A track unit has two rocker plates, one on each side of the belt, that must act as one. Only the outer plate is held against turning, so your axle has to hold the inner one through it.

From the belt's middle plane, alike on both sides:
- rocker plate, 5 mm thick, from 47 to 52 mm, with a 12 mm square hole;
- side plate from 52 to 57 mm;
- printed flanged bush in the side plate, 11.75 mm bore, outer face at 63 mm. It carries the axle and must not be clamped.

The axle also keeps the two sides from spreading. On a bump it passes 27.5 N m from one rocker to the other. Sand and dust. Four per rover, eight a year.

Torque has to pass from plate to plate without play building up, so the axle ends in milled squares, 11.96 mm in the 12 mm holes. The second square is lined up by the first, or the rockers would stand twisted to each other.

The body is a 17 mm bar of 6061-T6, 94 mm long. Its ends are the shoulders on which the rockers rest, and 17 mm just covers the square's corners. Each square stops 0.2 mm short of the rocker's outer face, clear of the side plate.

Beyond it an 11.5 mm spigot rests in the bush, without turning, and ends at 63.2 mm, 0.2 mm past the bush's face. An M8 screw in each end thus tightens on the axle, and its head retains the bush without squeezing it.

The weakest place is the square with the M8 hole inside it. There 27.5 N m gives about 90 MPa of shear, where 6061-T6 yields near 160.

The model, in build123d:

```python
"""Knee axle."""

from functools import cache
from build123d import *

EDGE = 0.5  # lead-in chamfer of seats, spigots and shaft ends
SLIP = 0.04  # taken off a shaft for a slip fit
PITCH = {2.5: 0.45, 3: 0.5, 4: 0.7, 5: 0.8, 6: 1, 8: 1.25}  # metric coarse threads
PLATE = 5  # plates of the track units and of the arm
ROCKER_IN = 47
UNIT_IN = ROCKER_IN + PLATE
UNIT_OUT = UNIT_IN + PLATE
KNEE_FLANGE = 6
KNEE_AXLE_D, KNEE_SQUARE, KNEE_SPIGOT = 17, 12, 11.5  # the axle that ties both rockers
ON_BASE = (Align.CENTER, Align.CENTER, Align.MIN)
HANGING = (Align.CENTER, Align.CENTER, Align.MAX)
X = Vector(1, 0, 0)
Z = Vector(0, 0, 1)


def facing(at, z, x=None):
    """A place whose z axis points along z."""
    return Location(Plane(origin=at, x_dir=x, z_dir=z))


def on(z, points, way=1):
    """Places on the level z that look up (1) or down (-1)."""
    return [facing((x, y, z), Z * way, X) for x, y in points]


def stepped(start, outside, inside=(), edge=EDGE):
    """Half section of a turned piece from z = start: (diameter, up to z) outside and in the bore; standing corners are chamfered."""
    def steps(rows):
        levels = [start, *(z for _, z in rows)]
        return [Vector(d / 2, z) for k, (d, _) in enumerate(rows) for z in levels[k:k + 2]]

    ring, points = steps(outside) + steps(inside or [(0, outside[-1][1])])[::-1], []
    for before, here, after in zip([ring[-1], *ring], ring, [*ring[1:], ring[0]]):
        come, go = here - before, after - here
        if edge and here.X > 0 and come.cross(go).Z > 0 and min(come.length, go.length) > 2.4 * edge:
            points += [here - come.normalized() * edge, here + go.normalized() * edge]
        else:
            points.append(here)
    return Plane.XZ * Face(Wire.make_polygon(points))


def drill(diameter, depth, places):
    """Plain holes, into the work from each place."""
    with Locations(*places):
        Cylinder(diameter / 2, depth, align=HANGING, mode=Mode.SUBTRACT)


def blind(diameter, depth, places):
    """Drilled holes that end in the drill's point."""
    drill(diameter, depth, places)
    with Locations(*[place * Pos(0, 0, -depth) * Rot(180, 0, 0) for place in places]):
        Cone(diameter / 2, 0, 0.3 * diameter, align=ON_BASE, mode=Mode.SUBTRACT)


def tap(size, depth, places):
    """Blind tapped holes: the core hole runs on past the thread."""
    drill(size, depth, places)
    blind(round(size - PITCH[size] + 0.001, 1), depth + 2 * PITCH[size], places)


KNEE_SHOULDER, KNEE_END = UNIT_IN - 0.2, UNIT_OUT + KNEE_FLANGE + 0.2


@cache
def make_knee_axle():
    """Its squares hand the hold against turning on from the outer rocker to the inner. Its screws tighten on its ends, not on the printed bushes."""
    with BuildPart() as axle:
        revolve(stepped(-KNEE_END, [(KNEE_SPIGOT, KNEE_END)]), Axis.Z)
        Cylinder(KNEE_AXLE_D / 2, 2 * ROCKER_IN)
        Box(KNEE_SQUARE - SLIP, KNEE_SQUARE - SLIP, 2 * KNEE_SHOULDER)
        tap(8, 14, on(KNEE_END, [(0, 0)]) + on(-KNEE_END, [(0, 0)], -1))
    return axle.part


result = make_knee_axle()
```
